A copper contact with two legs grips a busway tab. This part presses the legs together from outside, so that the grip does not rest only on copper that softens when warm.

- Datum: the joint face between the contact's back and its cable lug.
- Above the datum are the lug, 22 mm round and 2 mm thick, and a washer of 18 x 2 mm. The part sits on these, under the head of an M8 bolt.
- Below it is the contact, 21 mm wide at the back. Its legs lean inward. At 50 mm depth their outer faces are 9.6 mm apart, and the tab pushes each out by about 0.9 mm.
- Force wanted: 15 to 20 N more on each leg with the tab in.
- Room: 26.4 mm across the legs, 22.4 mm the other way.
- Indoors, dry, beside warm copper.
- 6,000 a year, four in each unit.

The job is a steady squeeze near the contact's tips, from a part held by the bolt that is already there. I use a U of steel strip that straddles washer, lug and contact. It lies above the washer, so the copper joint stays metal to metal.

C45 is stamped and bent soft, then hardened and tempered, so the bends do not crack and the legs stay elastic. Zinc flake protects it.

Inside, the U is 22.3 mm wide to pass over the 22 mm lug. Outside it is 25.3 mm, within the room. The legs run straight to 16 mm below the datum, then lean in more steeply than the copper and touch it only at their tips, 50 mm down.

The strip is 18 x 1.5 mm and each leg is 54 mm long. The back bends too, over the a = 5.4 mm from the edge of the 13 mm bolt head to the middle of the leg's thickness. Stiffness is 3EI/(L²(L + 3a)) = 3 x 210,000 x 5.06 / (54² x 70.2), or 15.6 N/mm, so 0.9 mm adds only about 14 N. The part as drawn thus misses the least force wanted by about 1 N. Before it is made, the strip must be widened from 18 to 21 mm, which gives about 16 N and still fits the room of 22.4 mm. The bending stress is 14 x 54 / 6.75 = 112 MPa, low for hardened steel, and the wider strip leaves it the same.

CAD program (build123d, mm):

```python
"""Stab spring."""

from build123d import *

CLEAR8 = 8.4
STRAP_WIDE = 22
STOUT_LEAF = 1.5
STAB_LEAF_WIDE = 18
CONE8 = 2
PALM = 2


def level(z):
    return Plane.XY.offset(z)


def front(y):
    return Plane.XZ.offset(-y)


def outline(*corners):
    """A polygon in the sketch that is being drawn; a corner is (u, v) or (u, v, radius)."""
    with BuildSketch() as polygon:
        with BuildLine():
            Polyline([corner[:2] for corner in corners], close=True)
        make_face()
        for u, v, radius in (corner for corner in corners if len(corner) == 3):
            fillet(polygon.vertices().sort_by_distance((u, v, 0))[0], radius)
    add(polygon.sketch)


def plate(plane, thick, *corners, mode=Mode.ADD):
    with BuildSketch(plane) as face:
        outline(*corners)
    extrude(face.sketch, thick, dir=plane.z_dir, mode=mode)


def fold(plane, wide, thick, *points, radius=None):
    """Extrudes a bent section. The metal lies left of the points; bends have a radius of one thickness if none is given."""
    inner, path = radius or thick, [Vector(point) for point in points]
    lefts = [Vector(0, 0, 1).cross(b - a).normalized() for a, b in zip(path, path[1:])]
    near, far = [], []
    for p, a, b in zip(path, lefts[:1] + lefts, lefts + lefts[-1:]):
        q, turn = p + (a + b) * (thick / (1 + a.dot(b))), a.cross(b).Z
        near.append((p.X, p.Y, inner + thick * (turn > 0))[:2 if a is b else 3])
        far.append((q.X, q.Y, inner + thick * (turn < 0))[:2 if a is b else 3])
    plate(plane, wide, *near, *reversed(far))


def u_strip(wide, thick, radius, hole, *leg):
    """A strip bent to a U that opens downward, with a hole in its back. The points run along the inside of one leg, from its tip."""
    fold(front(wide / 2), wide, thick, *[(-x, z) for x, z in leg], *reversed(leg), radius=radius)
    holes(level(leg[-1][1]), hole, (0, 0), reach=thick)


def pads(plane, high, size, *points, taper=0, mode=Mode.ADD):
    """Extrudes a circle (diameter) or a rounded rectangle (wide, long, radius) at each point."""
    with BuildSketch(plane) as faces, Locations(*points):
        RectangleRounded(*size) if isinstance(size, tuple) else Circle(size / 2)
    extrude(faces.sketch, high, taper=taper, mode=mode)


def holes(plane, size, *points, reach=6):
    """Cuts through the sheet that lies within reach of the plane."""
    pads(plane.offset(-reach), 2 * reach, size, *points, mode=Mode.SUBTRACT)


wide = STAB_LEAF_WIDE
thick = STOUT_LEAF
hole = CLEAR8
back = PALM + CONE8
knee = -16
tip = (4.8, -50)

half = STRAP_WIDE / 2 + 0.15
with BuildPart() as spring:
    u_strip(wide, thick, 1.5 * thick, hole, tip, (half, knee), (half, back))

result = spring.part
```
